Design the sheet for the stator of a two-phase stepper motor with 1.8 degree steps. The stack is 17 mm long, and we need 2,000 stacks a year.

From the motor's axis, the neighbours are these. The rotor is 24.86 mm across with 50 teeth, cut 0.5 mm deep with gaps 1 mm wide, and the air gap is to be 0.07 mm. End housings centre in the stator's bore with 24.99 mm spigots. Four M3 screws on a 31 mm square clamp the housings through the stack. The motor must stay within 43 mm square.

Eight coils, four to a phase, are wound in place with 0.37 mm wire, each in a winding space 2.2 mm deep along the pole. Nylon 0.8 mm thick, with 0.05 mm of play, insulates both ends of that space. The current alternates at up to 500 Hz.

The current alternates at up to 500 Hz, so the core is built from 0.5 mm electrical steel. That makes 34 sheets a stack and 68,000 a year, which suits a progressive die.

Eight poles stand 45 degrees apart. The rotor's tooth pitch is 7.2 degrees, so neighbouring poles are 6.25 pitches apart. That quarter pitch makes the two phases step in turn. Each pole has six teeth at the rotor's pitch, with gaps 1 mm wide and 0.5 mm deep.

The 25 mm bore gives the 0.07 mm air gap and also takes the housings' spigots. Winding slots run from 14.1 to 18 mm from the axis: 3.9 mm, enough for two insulated walls and 2.2 mm of wire. Their mouths are 1.4 mm wide, which lets the wire in.

Poles are 4.8 mm wide. The 42 mm outline leaves at least 3 mm behind the slots, more than the 2.4 mm that half a pole's flux needs. Holes of 3.3 mm pass the screws.

The part in build123d (millimetres):

```python
"""Stator lamination."""

import math
from build123d import *

MOTOR_PITCH = 31  # NEMA 17
MOTOR_HOLES = [(i * MOTOR_PITCH / 2, k * MOTOR_PITCH / 2) for i, k in ((1, 1), (-1, 1), (-1, -1), (1, -1))]
MOTOR_W = 42
STACK_CORNER, STACK_CORNER_R = 7.3, 3
TIE_HOLE = 3.3
SHEET_T = 0.5
STATOR_BORE = 25
POLES, POLE_TEETH, POLE_W = 8, 6, 4.8
SHOE_BACK, YOKE, SLOT_OPENING, SLOT_CORNER_R = 14.1, 18, 1.4, 0.3
ROTOR_TEETH, GAP_W, GAP_DEPTH = 50, 1, 0.5


def polar(radius, degrees):
    return radius * math.cos(math.radians(degrees)), radius * math.sin(math.radians(degrees))


def slot_corners(inset=0.0):
    """Corners of the winding slot between the pole on +x and the next one."""
    half = math.tan(math.pi / POLES)
    near, far, flank = SHOE_BACK + inset, YOKE - inset, POLE_W / 2 + inset
    side = [(near, near * half), (near, flank), (far, flank), (far, far * half)]
    c, s = polar(1, 360 / POLES)
    return side + [(u * c + v * s, u * s - v * c) for u, v in side[2:0:-1]]


TOOTH_GAPS = [pole * 360 / POLES + (k - POLE_TEETH / 2 + 1) * 360 / ROTOR_TEETH for pole in range(POLES) for k in range(POLE_TEETH - 1)]


def stator_outline():
    with BuildSketch() as outline:
        Rectangle(MOTOR_W, MOTOR_W)
        chamfer(outline.vertices(), STACK_CORNER)
        fillet(outline.vertices(), STACK_CORNER_R)
    return outline.sketch


def winding_slot():
    with BuildSketch() as slot:
        Polygon(*slot_corners(), align=None)
        fillet([v for v in slot.vertices() if (Vector(v) - Vector(slot_corners()[0])).length > 1e-3], SLOT_CORNER_R)
        Rectangle(YOKE - 1, SLOT_OPENING, rotation=180 / POLES, align=(Align.MIN, Align.CENTER))
    return slot.sketch


with BuildPart() as sheet:
    with BuildSketch():
        add(stator_outline())
        Circle(STATOR_BORE / 2, mode=Mode.SUBTRACT)
        with PolarLocations(0, POLES):
            add(winding_slot(), mode=Mode.SUBTRACT)
        with Locations(*[Location(polar(STATOR_BORE / 2, a), a) for a in TOOTH_GAPS]):
            Rectangle(2 * GAP_DEPTH, GAP_W, mode=Mode.SUBTRACT)
        with Locations(*MOTOR_HOLES):
            Circle(TIE_HOLE / 2, mode=Mode.SUBTRACT)
    extrude(amount=SHEET_T)

result = sheet.part
```
